Please design the rear wall of a floor-standing control cabinet, 300 a year. A column inside carries the machine above, so the wall carries only itself and its fittings. It must help the cabinet reach IP54.

Datum: the middle of the wall's outer face, at deck level, seen from behind. The top panel lies 1,098 mm up, is 460 mm wide and has 40 mm corner radii. The side walls end 55 mm in front of the datum face. The deck runs on 110 mm behind it and has M8 threads at x = ±90, 46 mm out. The cabinet is lowered over its contents, and inside it no driver can then come straight down on the deck.

Fittings (x, height):
- M25 cable gland (−130, 130), M20 air union (130, 130), two M12 glands (±50, 130)
- 16 mm sockets with a flat on top, 7 mm from the centre (−130 and −70, 530)
- M18 sensor (−100, 700)
- access hatch 330 x 310, centred at (0, 320), with eight M5 screws: at the corners (±152.5, ±142.5) from its middle, and midway along each side; their threads are in a 4 mm steel frame, welded to the wall's inner face

With no load but its own fittings, the wall can be 2 mm DC01 sheet, laser-cut so that all the openings come in one pass.

Both upright corners are rolled to 40 mm to follow the top panel, and the wings run 55 mm forward to the side walls. The seams with the side walls then lie on flat sheet, away from the curve.

The deck screws settle the foot. A flange bent inward would hide them, so this one turns outward: 320 mm long and reaching 60 mm behind the face, with two 11 mm holes that leave the M8 some play. It ends short of the rolled corners, and a 4 mm relief at each end keeps the bend from tearing the wall. Its upper outer edge is broken 0.3 mm, because hands meet it.

Each relief leaves a hole 4 mm wide and 8 mm high through the wall, and IP54 must keep out a 1 mm wire. So once the cabinet is screwed down, a bead of neutral-cure silicone runs along the whole foot and fills both reliefs. It has to be cut before the cabinet can be lifted off again.

The hatch opening is 280 x 260 mm, which leaves a 25 mm border all round for a gasket and the screws. The two socket holes have a flat, so the sockets can't turn when a plug is screwed on.

The part in CadQuery (millimetres):

```python
"""Rear panel. Its floor flange is bent outward, where a driver reaches its screws."""

import math

import cadquery as cq

CLEAR = {3: 3.4, 4: 4.5, 5: 5.5, 6: 6.6, 8: 9, 10: 11, 16: 17.5}
EDGE_BREAK = 0.3
CABINET_TOP = 1250
DECK_TOP, SHEET, BEND_R = 150, 2, 3
HALF_WIDTH = 230
CORNER = 40
WRAP = 55
FLOOR_FLANGE = 62
REAR_FLANGE = 160
REAR_BOLTS = (-90, 90)
FLOOR_BOLT_IN = 48
FLOOR_HOLE = 11
RELIEF = (4, 3)  # width, and height above the bend; sealant fills both reliefs once the cabinet is screwed down
ENTRY_Z, MAINS_X, AIR_X, SENSOR_GLAND_X = 280, 130, -130, (-50, 50)  # in the rear panel
HATCH = (330, 310)
HATCH_Z = 470
HATCH_LAP = 25
HATCH_SCREWS = [(i * (HATCH[0] - HATCH_LAP) / 2, k * (HATCH[1] - HATCH_LAP) / 2) for i in (-1, 0, 1) for k in (-1, 0, 1) if i or k]
SIGNAL_SOCKETS, SIGNAL_NECK = [(-130, 680), (-70, 680)], (16, 7, 10)  # for the conveyor and the site's guard, seen from behind; their neck, its flat and its length
CARTON_SENSOR = (-100, 850)
SENSOR_HOLE = 18.5
HEAD_TOP = CABINET_TOP - SHEET
UP = (True, True, False)


def floor_flange(plane):
    """Section of a flange that is bent toward -x at the foot of a wall; the wall's far face is at 0, the bend ends on top."""
    reach = BEND_R + SHEET
    s = math.sqrt(0.5)
    return (
        plane.moveTo(-FLOOR_FLANGE, 0)
        .lineTo(-reach, 0)
        .threePointArc((-reach + reach * s, reach - reach * s), (0, reach))
        .lineTo(-SHEET, reach)
        .threePointArc((-reach + BEND_R * s, reach - BEND_R * s), (-reach, SHEET))
        .lineTo(-FLOOR_FLANGE, SHEET)
        .close()
    )


def end_panel(height):
    """A wall with both corners rolled; its outside is at y = 0 and its wings reach toward +y."""
    inside = (
        cq.Workplane("XY", origin=(0, SHEET, 0))
        .box(2 * (HALF_WIDTH - SHEET), WRAP - SHEET, height, centered=(True, False, False))
        .edges("|Z and <Y")
        .fillet(CORNER - SHEET)
    )
    return (
        cq.Workplane("XY")
        .box(2 * HALF_WIDTH, WRAP, height, centered=(True, False, False))
        .edges("|Z and <Y")
        .fillet(CORNER)
        .cut(inside)
    )


def wall_face():
    return cq.Workplane("XZ", origin=(0, 0, -DECK_TOP))


def rear_holes():
    """x and diameter of the entries, seen from behind."""
    return [(-MAINS_X, 25.4), (-AIR_X, 20.4), *[(-x, 12.4) for x in SENSOR_GLAND_X]]


def hatch_cutouts(hole=CLEAR[5]):
    opening = (
        wall_face()
        .center(0, HATCH_Z)
        .rect(HATCH[0] - 2 * HATCH_LAP, HATCH[1] - 2 * HATCH_LAP)
        .extrude(-SHEET)
        .edges("|Y")
        .fillet(10)
    )
    screws = wall_face().center(0, HATCH_Z).pushPoints(HATCH_SCREWS).circle(hole / 2).extrude(-SHEET)
    return opening, screws


def signal_cutout(x, z):
    """A round hole with a flat on top."""
    r, flat = (SIGNAL_NECK[0] + 0.3) / 2, SIGNAL_NECK[1] + 0.15
    half = math.sqrt(r**2 - flat**2)
    return (
        wall_face()
        .center(x, z)
        .moveTo(-half, flat)
        .threePointArc((0, -r), (half, flat))
        .close()
        .extrude(-SHEET)
    )


lip = BEND_R + SHEET
panel = (
    end_panel(HEAD_TOP - DECK_TOP)
    .cut(cq.Workplane("XY").box(2 * (REAR_FLANGE + RELIEF[0]), 10, lip + RELIEF[1], centered=UP))
    .union(
        cq.Workplane("XY", origin=(0, 0, lip))
        .box(2 * REAR_FLANGE, SHEET, RELIEF[1], centered=(True, False, False))
    )
    .union(floor_flange(cq.Workplane("YZ", origin=(0, SHEET, 0))).extrude(REAR_FLANGE, both=True))
)
panel = panel.edges("<Y").edges(">Z").chamfer(EDGE_BREAK)
panel = panel.cut(
    cq.Workplane("XY")
    .pushPoints([(x, SHEET - FLOOR_BOLT_IN) for x in REAR_BOLTS])
    .circle(FLOOR_HOLE / 2)
    .extrude(SHEET)
)

# Seen from behind, with heights from the floor.
for x, d in rear_holes():
    panel = panel.cut(wall_face().center(x, ENTRY_Z).circle(d / 2).extrude(-SHEET))
for cutout in hatch_cutouts():
    panel = panel.cut(cutout)
for x, z in SIGNAL_SOCKETS:
    panel = panel.cut(signal_cutout(x, z))
panel = panel.cut(wall_face().center(*CARTON_SENSOR).circle(SENSOR_HOLE / 2).extrude(-SHEET))

result = panel
```
